- Links one of a machine's four levelling feet to a corner leg of its base.
- Datum: the axis of the leg, an upright steel tube 50 × 50 × 4 mm. Its open lower end is 110 mm above the floor, and the part is joined to it for good.
- Foot: vertical M16 stem, 52 mm from the datum toward the outside, with a lock nut 24 mm across flats on top. The stem rises beside the base rail, whose outer face is 25 mm from the datum.
- Room: the wound-up foot's hexagon begins 33 mm below the leg. A castor sweeps a radius of 90 mm about a point 140 mm along the base and 31 mm inward.
- Load: machine 830 kg, table load 500 N. On an uneven floor two feet carry it all: (8,140 + 500) / 2 = 4.3 kN each.
- Dry indoor hall. 160 a year.

The foot stands beside the leg, so this part is a short cantilever. From the stem to the leg's face the lever is 52 − 25 = 27 mm. A plate 75 mm wide and 12 mm thick then sees 4,300 × 27 / (75 × 12² / 6) = 65 MPa, which S235 bears easily.

S235 also welds well to the leg. The outline is laser-cut, which needs no tooling for 160 a year, and the M16 hole is tapped straight into the plate. Twelve millimetres give six turns of thread, and the lock nut on top takes out the play.

The plate is 125 mm long. It reaches 28.5 mm beyond the stem's axis, and 19.5 mm past the leg on the inner side. At the flanks it stands out 12.5 mm. That leaves a ledge for a fillet weld all round the leg. At 52 mm from the datum the stem passes the base rail with 19 mm to spare.

The part in OpenSCAD (millimetres):

```openscad
// Foot lug.

$fn = 96;

LUG_W = 75;
LUG_L = 125;
LUG_T = 12;
LUG_SHIFT = 18;
FOOT_OUT = 52;
eps = 0.01;

module rounded(w, h, r) {
    offset(r = r)
        square([w - 2 * r, h - 2 * r], center = true);
}

module bore(d, z0, z1) {
    translate([0, 0, z0 - eps])
        cylinder(d = d, h = z1 - z0 + 2 * eps);
}

module foot_lug() {
    difference() {
        translate([0, -LUG_SHIFT, 0])
            linear_extrude(height = LUG_T)
                rounded(LUG_W, LUG_L, 3);
        translate([0, -FOOT_OUT, 0])
            bore(16, 0, LUG_T);
    }
}

foot_lug();
```
